This hub joins a bearing's inner ring to the robot link above it and passes 1,140 N m of torque and 1,530 N m of tilt. With the ring's top as zero, the ring has a 120 bore, a 154 pilot 3 high, twelve M6 threads on a 132 circle from 15°, and a 4 mm dowel at 0°; a plate and shim, 0.96 together, lie on it, and screw heads within 93 across rise to 16.8. A water seal for a 160 shaft runs from 3 to 10. The link stands at 23.5, with a 146 bore and a 4 mm dowel at 0°, 80.25 from the axis, and a clamp with a 10° flank, 163 in bore, pulls hub and link together with 165 kN. A 2.8 chamfer at the mouth of the link's bore squeezes a 146 x 2 O-ring into the corner between the hub's spigot and flange. Cables need a 42 bore, and two circuit boards, a cable bracket and an earth lug with an M4 screw stand on top. Two sensor leads come up to the boards with their plugs on, 53 from the axis at 150° and 330°, and need 7 mm holes. 400 a year, hosed down.

Steel C45 suits both hard jobs here: a running surface for the seal and a flank for the clamp. The hub is turned from both ends, the 160 neck is ground, and nickel plating protects it from water.

A skirt with a 154.04 bore reaches 2.5 down over the bearing's pilot and centres the hub. At the other end a spigot 145.86 across and 6 high centres the link.

The clamp pulls on a flange 171 across and 7 thick at the neck, with the clamp's 10° on its underside. The shear there is 165,000 / (2π × 80 × 7) = 47 MPa.

Inside, the hub is hollow at 120 up to 18.5, which clears the screw heads by 1.7. The floor above is 11 thick, takes the threads for boards, bracket and earth lug, and lets the two sensor leads through. Twelve M6 screws go down through the wall, with their heads sunk. Tilt adds 3.9 kN to the most loaded one.

CAD program (build123d, mm):

```python
"""Swivel hub. It stands on the rim of the flex plate, clear of all that the sensor carries. The joint seal runs on its neck, which is ground and plated with hard nickel.

z runs up toward the link, and the top of the bearing's inner ring lies at z = 112.5."""

import math
from collections import namedtuple
from dataclasses import dataclass
from build123d import *

JOINT_GAP = 1.5
LEAD_IN = 0.5
SLIP = 0.04  # pilots and spigots, off the shaft
WIDE_SLIP = 0.14  # the same in a casting's bores over 100
DOWEL_PLAY = 0.2  # round the free end of a dowel, in a piece that a spigot centres and clamped faces drive
SHIM = 0.2  # friction shim on each sensor's hub, and on each edge of a flex plate
PITCH = {2.5: 0.45, 3: 0.5, 4: 0.7, 5: 0.8, 6: 1, 8: 1.25, 10: 1.5, 12: 1.75, 16: 2}
CLEARANCE = {2.5: 2.9, 3: 3.4, 4: 4.5, 5: 5.5, 6: 6.6, 8: 9, 10: 11}
COUNTERBORE = {3: 6.5, 4: 8, 5: 9.5, 6: 11, 8: 14.5, 10: 17.5}
WASHER = {5: (5.3, 10, 1), 8: (8.4, 16, 1.6), 10: (10.5, 20, 2)}  # ISO 7089, 300 HV: bore, outside, thickness
SCREW_LENGTHS = (4, 5, 6, 8, 10, 12, 16, *range(20, 70, 5), *range(70, 120, 10))
BRACKET_SHEET = 2.28
SWIVEL_BAND = (100, 24)  # seat radius, width
HUB_SPIGOT = 6
HUB_PILOT = 3
CLAMP_TAPER = 10
SENSOR_BOARD_HOLES = [(-16.5, 7.5), (16.5, 7.5)]
SPACER = 3
BOARD_THICKNESS = 1.6
BRACKET_PITCH = 13
PLUG = (6, 18, 24)
PLUG_ANGLE = 225
ENCODER_ANGLE = 135
LUG_SHEET = 0.8
HERE, OVER = Location(), Rot(180, 0, 0)
Holes = namedtuple("Holes", "what kind d depth places fine", defaults=[0])  # each goes down from its place; fine: the pitch of a fine thread


def circle_of(across, angles, z=0):
    """Places on a bolt circle."""
    return [Rot(0, 0, a) * Pos(across / 2, 0, z) for a in angles]


def around(radius, angles, z):
    """Places on a cylinder, looking outward."""
    return [Rot(0, 0, a) * Pos(radius, 0, z) * Rot(0, 90, 0) for a in angles]


def spaced(count, first=0):
    return [first + 360 * k / count for k in range(count)]


def seen_from(at, holes):
    return [h._replace(places=[at * p for p in h.places]) for h in holes]


@dataclass
class Screws:
    """A set of like screws. Their spots lie in the face that is tapped, z toward the heads.

    Cap screws are of grade 12.9. Threads are set with a medium locker, which also seals the holes that are tapped through a wall.
    Earth screws go in dry, and the covers' screws have a dry patch, which is harmless to the plastic."""

    what: str
    d: float
    spots: list
    grip: float  # with the washer
    hold: float = 1.5  # least thread in use, in diameters
    standard: str = "ISO4762"
    washers: bool = False

    @property
    def length(self):
        return next(n for n in SCREW_LENGTHS if n >= self.grip + self.hold * self.d)

    @property
    def piece(self):
        return f"{ {'ISO4762': 'Screw', 'ISO7380': 'Button screw', 'ISO10642': 'Sunk screw', 'DIN923': 'Shoulder screw'}[self.standard]} M{self.d}x{self.length}"

    def heads(self, at=HERE):
        return [at * s * Pos(0, 0, self.grip) for s in self.spots]

    def tapped(self, through=0):
        depth = through or math.ceil(self.length - self.grip + 1.5 * PITCH[self.d] + 0.3)
        return Holes(self.what, "tap through" if through else "tap", self.d, depth, self.spots)

    def passing(self, thickness=None):
        thickness = thickness or self.grip
        return Holes(self.what, "drill", CLEARANCE[self.d], thickness, [s * Pos(0, 0, thickness) for s in self.spots])

    def sunk(self, thickness):
        clear = self.passing(thickness)
        if self.standard == "ISO10642":
            return [clear._replace(kind="countersink", d=self.d, places=self.heads(), depth=self.grip + 0.5)]
        across, deeper = (WASHER[self.d][1] + 1, WASHER[self.d][2]) if self.washers else (COUNTERBORE[self.d], 0)
        return [clear, clear._replace(kind="counterbore", d=across, depth=thickness - self.grip + deeper)]


def drill(*sets):
    """Cuts sets of holes in the part that is being built. Threads are plain, at the major diameter."""
    for h in sets:
        r, top = h.d / 2, 1
        if h.kind == "tap":
            core, foot = r - PITCH[h.d] / 2, h.depth + 3 * PITCH[h.d]
            side = [(r, top), (r, -h.depth), (core, -h.depth), (core, -foot)]
        elif h.kind == "countersink":
            rim, core = 1.12 * h.d + 0.1, CLEARANCE[h.d] / 2
            side = [(rim + top, top), (core, core - rim), (core, -h.depth)]
        else:
            side = [(r, top), (r, -h.depth - {"ream": 1, "counterbore": 0}.get(h.kind, 0.4))]
        tool = barrel([(0, top), *side, (0, side[-1][1])])
        add([tool.moved(p) for p in h.places], mode=Mode.SUBTRACT)


class R(float):
    """As a corner's third number: a radius. A plain number there is a chamfer."""


def broken(corners):
    """For each corner of a closed outline: where it starts, its middle if it is round, and where it ends."""
    out = []
    for before, here, after in zip(corners[-1:] + corners[:-1], corners, corners[1:] + corners[:1]):
        p = Vector(*here[:2])
        if len(here) == 2:
            out.append((p, None, p))
            continue
        u, v = ((Vector(*q[:2]) - p).normalized() for q in (before, after))
        half, size = math.radians(u.get_angle(v)) / 2, here[2]
        if isinstance(size, R):
            out.append((p + u * (size / math.tan(half)), p + (u + v).normalized() * (size / math.sin(half) - size), p + v * (size / math.tan(half))))
        else:
            out.append((p + u * size, None, p + v * size))
    return out


def outline(corners, plane=Plane.XZ):
    """The face within corners (radius, z)."""
    edges, parts = [], broken(list(corners))
    for (start, middle, end), (onward, _, _) in zip(parts, parts[1:] + parts[:1]):
        if middle is not None:
            edges.append(Edge.make_three_point_arc(*map(plane.from_local_coords, (start, middle, end))))
        elif (end - start).length > 1e-6:
            edges.append(Edge.make_line(*map(plane.from_local_coords, (start, end))))
        if (onward - end).length > 1e-6:
            edges.append(Edge.make_line(*map(plane.from_local_coords, (end, onward))))
    return Face(Wire(edges))


def barrel(corners, at=HERE):
    return Solid.revolve(outline(corners), 360, Axis.Z).moved(at)


Bearing = namedtuple("Bearing", "name bore across width")


def bond_screw(place):
    return Screws("bond", 4, [place], LUG_SHEET, 1.3, "ISO7380")


@dataclass(eq=False)
class Motor:
    """A frameless servo motor with its shaft, brake and encoder. Joints of like size share all of it.

    Housing, end shield, brake, encoder and rear cap each stand in a pilot of the one before, and all come off with their screws."""

    name: str
    rating: str
    stator_d: float
    stator_bore: float
    stack: float
    winding: float
    body_d: float
    front: Bearing
    rear: Bearing
    tail: Bearing  # of the cable tube
    seal: tuple  # shaft seal: land, outside, width
    bore: float
    tube_bore: float
    shield: float
    brake: tuple  # outside, length, disc, N m
    brake_circle: float
    lead: float  # of the stator
    screws: tuple  # end shield, brake, wave generator
    shaft_end: float
    output_face: float
    bracket: tuple  # radius of the tab, of the screws

    def __post_init__(self):
        self.stack_front = -self.winding - 2
        self.stack_rear = self.stack_front - self.stack
        self.shield_spigot = 3
        self.housing_end = self.stack_rear - self.winding - 2 - self.shield_spigot
        self.rear_seat = self.housing_end + self.shield_spigot - self.rear.width
        self.shield_back = self.housing_end - self.shield
        self.shield_rim = self.shield_back - 1.5
        self.brake_back = self.shield_back - self.brake[1]
        self.encoder_back = self.brake_back - 7
        self.cap_floor = self.encoder_back - 5
        self.tail_seat = self.cap_floor - self.tail.width
        self.back = self.tail_seat - 2
        self.pilot_d = self.body_d + 1
        self.seal_seat = self.front.width + 1.5
        self.nose = self.seal_seat + self.seal[2] + 1
        self.magnet_seat = self.front.bore + 1
        self.flats = self.rear.bore - 3
        self.code_d, self.rear_pilot, self.rear_r = self.flats + 11, self.flats + 17, self.brake[0] / 2
        self.cap_flat = self.rear_pilot / 2 + 5.5
        self.tube_d, self.tube_end = self.tail.bore, self.output_face + round(self.tail.bore / 4)
        self.spigot_d = round(self.tube_bore + 6)
        self.wave_recess = self.seal[0] + 2
        self.shield_screws = Screws("end shield", self.screws[0], [p * OVER for p in circle_of((self.stator_d + self.body_d) / 2, spaced(6, 30), self.housing_end)], self.housing_end - self.shield_rim)
        self.brake_screws = Screws("brake", self.screws[1], [p * OVER for p in circle_of(self.brake_circle, (45, 135, 270), self.shield_back)], self.shield_back - self.back, 1.3)
        self.wave_screws = Screws("wave generator", self.screws[2], circle_of((self.seal[0] + self.bore) / 2, spaced(6), self.shaft_end), 4, 1.2)
        self.bracket_screws = Screws("harness bracket", 3, [Pos(self.bracket[1], s * BRACKET_PITCH / 2) for s in (-1, 1)], BRACKET_SHEET, 1.2)
        self.back_frame = Rot(0, 0, 90) * Pos(0, 0, self.back) * OVER
        self.key_at = around(self.body_d / 2, [0], self.stack_front - self.stack / 2)[0]
        # Each ring's set screw is reached from the side before the next piece goes on.
        self.code_screws = [Holes("code ring", "tap through", 2.5, (self.code_d - bore) / 2, around(self.code_d / 2, [0], z))
                            for bore, z in ((self.flats, self.brake_back - 3), (self.tube_d, self.encoder_back - 2.6))]
        beside = self.rear_r + PLUG[0] / 2
        self.notch_at = circle_of(2 * beside, [PLUG_ANGLE], self.shield_rim)[0]
        self.plug_at = self.notch_at * Pos(0, 0, -9)
        self.bond_screw = bond_screw(self.notch_at * Pos(0, 14) * Rot(0, 0, -90) * OVER)
        self.tab_screw = bond_screw(circle_of(2 * beside + 6, [180], self.shield_rim)[0] * Rot(0, 0, -90) * OVER)
        self.brake_socket = circle_of(2 * beside - 2, [PLUG_ANGLE - round(math.degrees(14 / self.rear_r))], self.brake_back + 8)[0]
        self.encoder_socket = circle_of(2 * beside, [ENCODER_ANGLE], self.brake_back - 3.5)[0]


LARGE = Motor("large", "1500 W 7.2 N m 200 V 7 A", 140, 92, 38, 11, 159, Bearing("6812", 60, 78, 10), Bearing("6811", 55, 72, 9), Bearing("6708", 40, 50, 6),
              (58, 72, 8), 44, 36, 9, (118, 26, 86, 16), 100, 5.5, (5, 4, 4), 42, 75, (15.5, 50))
MINI = Motor("mini", "250 W 0.8 N m 200 V 1.6 A", 64, 44, 22, 5, 76, Bearing("6806", 30, 42, 7), Bearing("6805", 25, 37, 7), Bearing("6703", 17, 23, 4),
             (28, 38, 4), 19, 14, 6, (54, 18, 40, 1.2), 47, 3.5, (3, 3, 2.5), 21, 40, (5.5, 23))


@dataclass(eq=False)
class Support:
    """At J1 and J4 a second crossed roller bearing stands on the reducer's ring, and takes the arm's weight and tilt past reducer and sensor.

    The sensor drives its inner ring through a riser and a flex plate. The ring carries a hub, against which a two-piece clamp
    with a tapered groove draws the next link. The band hides it all."""

    name: str
    bore: float
    outer: float  # height of the outer ring
    bolts: tuple  # of the inner ring: circle, thread
    grease_seal: tuple  # in the sleeve: outside, width
    plate: float  # thickness of the flex plate
    pressure_ring: float
    spigot_d: float
    neck_r: float
    tip_r: float
    flange: float
    lip: float  # of the clamp
    screw: tuple  # across the clamp's gap: radius, seat, thread
    dowel: float
    band: tuple


@dataclass(eq=False)
class Drive:
    """A hollow strain wave reducer of one catalogue size, with its motor housing and torque sensor."""

    size: int
    motor: Motor
    across: float
    flange: float  # top of the motor housing's flange
    ring: float  # height of the reducer's fixed ring
    fixed_bolts: tuple  # circle, thread
    output_d: float
    output_bolts: tuple
    seal_width: float
    sensor: float
    spoke_width: float  # at the waist
    hub_r: float
    hub_bolts: tuple  # circle, thread, count
    dowel: float
    floor: float  # of the driven piece, or of the hub
    board_y: float
    cord: float  # of the O-rings
    face_rings: tuple  # O-rings in the output face: outside its screws, under the lid
    ways: tuple  # angles at which grease goes in and out
    retained: float  # angle of the first of three screws that hold reducer and motor together
    grams: tuple  # flexspline side, output side, wave generator
    washers: bool = False  # where the hub's screws bear on a casting
    seat: float = 0
    support: Support = None

    def __post_init__(self):
        m, s = self.motor, self.support
        self.face = m.output_face
        self.ring_top, self.hub_face = self.flange + self.ring, self.face + self.sensor
        self.rim = self.seam = self.face - 1
        self.clamped = retained_at = self.ring_top
        self.floor_face = self.hub_face + self.floor
        self.hub_heads = self.floor_face - self.hub_bolts[1] - 0.5
        self.lead_r = max(self.hub_r + 3.5, 28.5)
        if s:
            self.sleeve_top = self.hub_face - 2
            self.clamped, retained_at = self.sleeve_top + s.outer, self.sleeve_top - m.screws[0] - 5
            self.inner_top = self.clamped + 0.5 + HUB_PILOT
            self.plate_top = self.inner_top + s.plate
            self.hub_foot, self.hub_heads = self.plate_top + SHIM, self.plate_top + s.pressure_ring
            self.rim = self.clamped + self.fixed_bolts[1] + 0.5 + self.seal_width
            self.clamp_foot = self.rim + JOINT_GAP + 0.5
            self.split = self.clamp_foot + s.lip + s.flange
            self.shoulder = self.split + s.flange + s.lip + 0.5
            self.seam, self.floor_face = self.shoulder - s.band[1] - JOINT_GAP, self.split + HUB_SPIGOT
            self.land_d = min(self.output_d, 2 * s.neck_r)
            self.hub_pilot, self.lead_r = self.land_d - 6, (self.hub_r - 1 + s.bore / 2) / 2
        self.next_face = self.seam + JOINT_GAP
        self.shim_seat = self.hub_face - SHIM
        self.spline_r = self.size * 1.27
        self.well_d, self.seal_d, self.recess_d = self.across + 1, self.across + 4, self.output_d + 0.3
        self.housing_spigot, self.lid_d = self.output_d - 6, self.output_bolts[0] - self.output_bolts[1] - 2.5
        self.lid_face, self.lid_top, self.spoke_foot = self.face + 1.5, m.tube_end + 1, self.face + 2
        self.rim_r = (self.output_bolts[0] - COUNTERBORE[self.output_bolts[1]]) / 2 - 1.25
        self.spoke_r, self.spoke_length = (self.rim_r + self.hub_r) / 2, self.rim_r - self.hub_r
        self.groove = (self.face + 2 * self.cord + 0.3, {1.5: 2, 2: 2.65}[self.cord], self.output_d - 1.5 * self.cord + 0.25)  # middle, width, root
        self.way_d, self.way_z, self.way_r = 4 if self.size > 25 else 3, (self.seat + self.flange) / 2, round(self.spline_r + 4)
        circle, d = self.fixed_bolts
        self.fixed_screws = Screws("reducer", d, circle_of(circle, spaced(12, 15), self.seat), self.clamped - self.seat)
        self.seat_ring = self.fixed_screws.tapped().depth + 3 * PITCH[d] + d / 2 + 1 - self.seat
        self.clock_at = circle_of(circle, [0], self.seat)[0]
        self.retaining_screws = Screws("retaining", m.screws[0], circle_of(circle, spaced(3, self.retained), self.flange), retained_at - self.flange)
        circle, d = self.output_bolts
        self.output_screws = Screws("reducer output", d, circle_of(circle, spaced(12, 15), self.face), self.sensor - d - 1.5, 1.1)
        circle, d, count = self.hub_bolts
        self.hub_screws = Screws("sensor hub", d, circle_of(circle, spaced(count), self.shim_seat), self.hub_heads - self.shim_seat, 1, washers=self.washers)
        self.dowel_at = circle_of(circle, [180 + 180 / count], self.hub_face)[0]
        self.bond_screw = bond_screw(circle_of(circle + 19, [180 + 180 / count], self.floor_face)[0] * Rot(0, 0, 90))
        self.leads = circle_of(2 * self.lead_r, spaced(2, 150), self.floor_face)
        self.boards = [Rot(0, 0, a) * Pos(0, self.board_y, self.floor_face) for a in spaced(2)]
        self.board_screws = Screws("sensor board", 2.5, [b * Pos(p) for b in self.boards for p in SENSOR_BOARD_HOLES], SPACER + BOARD_THICKNESS, 1.3)


SWIVEL = Support("Swivel", 120, 18, (132, 6), (170, 5), 0.76, 6, 146, 80, 85.5, 7, 4.5, (92, 13.5, 6), 4, SWIVEL_BAND)
SIZE_45 = Drive(45, LARGE, 190, 19, 36, (180, 6), 162, (140, 8), 7, 18, 6, 47, (76, 10, 8), 6, 11, 42, 2, ((153, 2), (120, 2)), (240, 300), 30, (2300, 4100, 1200), seat=9, support=SWIVEL)
SIZE_20 = Drive(20, MINI, 90, 12, 17, (84, 3), 75, (65, 3), 6, 10, 2.5, 21, (35, 4, 8), 3, 8, 22.5, 1.5, ((70.5, 1), (53.5, 1.5)), (180, 240), 30, (290, 470, 130))


def floor_holes(j):
    """In the floor of whatever a sensor drives. The gauges' plugs pass the lead holes."""
    fit = ("drill", j.dowel + DOWEL_PLAY) if j is SIZE_20 else ("ream", j.dowel)  # the piece that SIZE_20 drives has its bore turned in another set-up than this hole
    bolted = [] if j.support else [*j.hub_screws.sunk(SHIM + j.floor), Holes("dowel", *fit, j.dowel, [j.dowel_at * OVER])]
    holes = [*bolted, Holes("gauge lead", "drill", 7, j.floor, j.leads), j.board_screws.tapped(j.floor if j.floor < 10 else 0)]
    if j is SIZE_20:  # beyond J6 there is no 200 V, and clips hold the lines
        return holes
    return [*holes, *seen_from(Pos(0, 0, j.floor_face), [j.motor.bracket_screws.tapped()]), j.bond_screw.tapped()]


def flank(j, r):
    """The height of the tapered flank that the clamp bears on. It is flat enough to lock itself."""
    return j.split - j.support.flange + (r - j.support.neck_r) * math.tan(math.radians(CLAMP_TAPER))


def hub_profile(j):
    s, bore, c = j.support, j.motor.spigot_d / 2, LEAD_IN
    land, pilot, skirt, ceiling = j.land_d / 2, (j.hub_pilot + SLIP) / 2, j.inner_top + 0.5 - HUB_PILOT, j.floor_face - j.floor
    spigot = (s.spigot_d - (WIDE_SLIP if s.spigot_d > 100 else SLIP)) / 2
    return [(bore, j.floor_face, 1), (bore, ceiling, 1), (s.bore / 2, ceiling, R(1.5)), (s.bore / 2, j.hub_foot, 0.4), (pilot, j.hub_foot, R(0.5)), (pilot, skirt, 0.4),
            (land - 0.8, skirt), (land, skirt + 2), (land, flank(j, land)), (s.tip_r, flank(j, s.tip_r), 0.3), (s.tip_r, j.split, 0.3), (spigot, j.split), (spigot, j.floor_face, c)]


def ring_screws(j):
    circle, d = j.support.bolts
    return Screws("inner ring", d, circle_of(circle, spaced(12, 15), j.inner_top), j.floor_face - d - 0.5 - j.inner_top)


def link_dowel_at(j):
    return circle_of(j.support.spigot_d / 2 + j.support.tip_r + 2, [0], j.split)[0]


def bearing_dowel_at(j):
    return circle_of(j.support.bolts[0], [0], j.inner_top)[0]


def hub_holes(j):
    d, (passing, heads) = j.support.dowel, ring_screws(j).sunk(j.floor_face - j.inner_top)
    return [*floor_holes(j), passing._replace(depth=j.floor_face - j.hub_foot), heads, Holes("link dowel", "ream", d, d + 0.5, [link_dowel_at(j)]),
            Holes("bearing dowel", "drill", d + 0.1, d, [bearing_dowel_at(j) * Pos(0, 0, j.hub_foot - j.inner_top) * OVER])]


j = SIZE_45

with BuildPart() as part:
    revolve(outline(hub_profile(j)), Axis.Z)
    drill(*hub_holes(j))

result = part.part
```
